This part closes the front of a small bench vacuum pump and holds its oil bath. Heights are from the shaft line, depths from the frame's flat joint face.
- The joint face is a round belly of 47 mm radius under a block 63 wide, whose top is at 60.
- Four M4 x 12 screws with 1.2 mm lock washers enter the frame at (±30.4, -30.4) and (±27.5, 55.5). An NBR ring, 82.3 x 1.78, seals the joint.
- Inside hangs a pump stack of 60 mm diameter, with bolt heads 51.4 deep. A sheet roof 38 wide over it reaches a height of 39.2.
- On top: a G3/4 port, 39.5 deep, for a cap with an O-ring.
- In front: an oil window at height 32, whose rubber sleeve fits a 19 mm hole in a 3.4 mm wall, and an M6 x 8 drain plug with a 10 mm washer.
- Oil up to 80 °C, at atmospheric pressure.
- 4,000 a year; depth up to 75.

At 4,000 a year a die casting in A380 pays, and it gives belly, block and flange in one piece. I follow the frame's keyhole outline and keep the wall at 3.4 mm, which the window's sleeve needs. Inside and outside are drafted, and the joint face carries 0.4 mm of stock for milling.

The groove is 1.35 deep, so the 1.78 cord is squeezed by 24%. The flange is 7.5 thick for stiffness, but there an M4 x 12 would reach only 3.3 mm into the frame. Notches let the screw heads down to 4 mm, which gives 6.8.

The top wall alone would hold under two turns of G3/4. A pad inside brings the thread to about 6 mm, three turns; the window just below allows no more. The drain gets a boss 8 mm thick in all and a spot face for its washer, low in the belly. The case is 60 deep, which clears the bolt heads by about 5 mm.

The part in build123d (millimetres):

```python
"""Oil case. Y is up from the shaft line; the joint face lies at z = 0, and depths run toward -Z."""

from math import cos, radians, sin, tan
from build123d import *

UP = (Align.CENTER, Align.CENTER, Align.MIN)
DOWN = (Align.CENTER, Align.CENTER, Align.MAX)
CUT = Mode.SUBTRACT
DRAFT = 1
STOCK = 0.4  # on the machined faces of die castings


def polar(r, angle):
    return r * cos(radians(angle)), r * sin(radians(angle))


def pair(x, y):
    return [(-x, y), (x, y)]


OUTLINE_R, BLOCK_W, BLOCK_TOP = 47, 63, 60
CASE_L, CASE_FLANGE, NOTCH_FLOOR = 60, 7.5, 4
CASE_R, CASE_W, CASE_TOP, CASE_WALL = 38.7, 49.5, 50.7, 3.4
CASE_BOLTS = [polar(43, 225), polar(43, 315)] + pair(27.5, 55.5)
GROOVE = (37.9, 48.2, 49.9, 5)
GROOVE_W = 2.4
GROOVE_H = 1.35
GLASS_Y = 32
GLASS_HOLE = 19
DRAIN_Y, DRAIN_BOSS = -31.5, 8
DRAIN_SPOT, DRAIN_SINK = 10.5, 0.3  # seat of the sealing ring
FILLER_AT, FILLER_SEAT, FILLER_SPOT, FILLER_PAD = -39.5, 49.4, 30, 43.5
FILLER_THREAD = 26.44
TIE_HOLE = 4.5


def keyhole(radius, width, top, corner, waist=2):
    """The section of frame and case: a round belly under a square block."""
    with BuildSketch() as section:
        Circle(radius)
        Rectangle(width, top, align=(Align.CENTER, Align.MIN))
        fillet(section.vertices().group_by(Axis.Y)[-1], corner)
        fillet([v for v in section.vertices() if abs(abs(v.X) - width / 2) < 0.01 and v.Y < radius - 5], waist)
    return section.sketch


def turned(profile):
    """A solid of revolution about Z through (r, z) points."""
    with BuildPart() as body:
        with BuildSketch(Plane.XZ):
            Polygon(*profile, align=None)
        revolve(axis=Axis.Z)
    return body.part


def peg(d, height, taper=DRAFT):
    """A drafted post or core pin, standing on z = 0; it hangs if the height is negative."""
    return turned([(0, 0), (d / 2, 0), (d / 2 - abs(height) * tan(radians(taper)), height), (0, height)])


def level(part, z):
    """The edges that lie at one z, that is at one depth."""
    return part.edges().filter_by(Plane.XY).filter_by_position(Axis.Z, z - 0.01, z + 0.01)


def top_of(x, y, z):
    """A place on an upward face of a shaft-line piece."""
    return Location((x, y, z), (-90, 0, 0))


def front(x, y, z):
    return Location((x, y, z), (0, 180, 0))


def case_room():
    """What the core forms: the oil room, with a pad for the filler thread and a boss for the drain."""
    floor = CASE_WALL - CASE_L
    with BuildPart() as room:
        section = keyhole(CASE_R - CASE_WALL, CASE_W - 2 * CASE_WALL, CASE_TOP - CASE_WALL, 3, 4)
        extrude(front(0, 0, STOCK) * section, STOCK - floor, taper=1.3)
        fillet(room.edges().group_by(Axis.Z)[0], 1.2)
        with BuildSketch(Plane.XY.offset(floor)):
            with Locations((0, FILLER_PAD + 5)):
                RectangleRounded(35, 11.5, 2)
        extrude(amount=FILLER_AT + 16.5 - floor, taper=1.5, mode=CUT)
        with Locations((0, DRAIN_Y, floor)):
            add(peg(12.5, DRAIN_BOSS - CASE_WALL, 4), mode=CUT)
    return room.part


def filler_pin():
    return peg(FILLER_THREAD - 3, FILLER_PAD - 2 - CASE_TOP, 3)


def case_casting():
    with BuildPart() as body:
        extrude(front(0, 0, -CASE_FLANGE) * keyhole(CASE_R, CASE_W, CASE_TOP, 3, 3), CASE_L - CASE_FLANGE, taper=0.7)
        fillet(body.edges().group_by(Axis.Z)[0], 1.3)
    with BuildPart() as casting:
        extrude(front(0, 0, STOCK) * keyhole(OUTLINE_R, BLOCK_W, BLOCK_TOP, 2.5), CASE_FLANGE + STOCK, taper=1.6)
        fillet(casting.edges().group_by(Axis.Z)[0], 0.8)
        with BuildSketch(Plane.XY.offset(-NOTCH_FLOOR)):  # notches for the screw heads
            for (x, y), way in zip(CASE_BOLTS[:2], (225, 315)):
                with Locations(Location((x, y), way)):
                    SlotCenterPoint((3, 0), (0, 0), 7.6)
            with Locations(*pair(BLOCK_W / 2, BLOCK_TOP)):
                RectangleRounded(18, 17.5, 1.5)
        extrude(amount=-CASE_FLANGE, taper=-3, mode=CUT)
        add(body.part)
        fillet([edge for edge in level(casting, -CASE_FLANGE) if body.part.distance_to(edge @ 0.5) < 0.01], 0.6)
        add(case_room(), mode=CUT)
        with Locations(front(0, GLASS_Y, -CASE_L)):
            add(peg(GLASS_HOLE - 2 * STOCK, -CASE_WALL, 4), mode=CUT)
        with Locations(top_of(0, CASE_TOP, FILLER_AT)):
            add(filler_pin(), mode=CUT)
    return casting.part


def case_groove():
    with BuildSketch() as groove:
        offset(keyhole(*GROOVE, 5), GROOVE_W / 2)
        offset(keyhole(*GROOVE, 5), -GROOVE_W / 2, mode=CUT)
    return groove.sketch


with BuildPart() as case:
    add(case_casting())
    split(bisect_by=Plane.XY, keep=Keep.BOTTOM)
    extrude(case_groove(), GROOVE_H, (0, 0, -1), mode=CUT)
    with Locations(*CASE_BOLTS):
        Cylinder(TIE_HOLE / 2, NOTCH_FLOOR, align=DOWN, mode=CUT)
    with Locations((0, GLASS_Y, -CASE_L)):
        Cylinder(GLASS_HOLE / 2, CASE_WALL + 0.5, align=UP, mode=CUT)
    with Locations((0, DRAIN_Y, -CASE_L)):
        Cylinder(6 / 2, DRAIN_BOSS, align=UP, mode=CUT)
        Cylinder(DRAIN_SPOT / 2, DRAIN_SINK, align=UP, mode=CUT)
    with Locations(top_of(0, FILLER_SEAT, FILLER_AT)):
        Cylinder(FILLER_SPOT / 2, 2, align=UP, mode=CUT)
        Cylinder(FILLER_THREAD / 2, FILLER_SEAT - FILLER_PAD + 2, align=DOWN, mode=CUT)

result = case.part
```
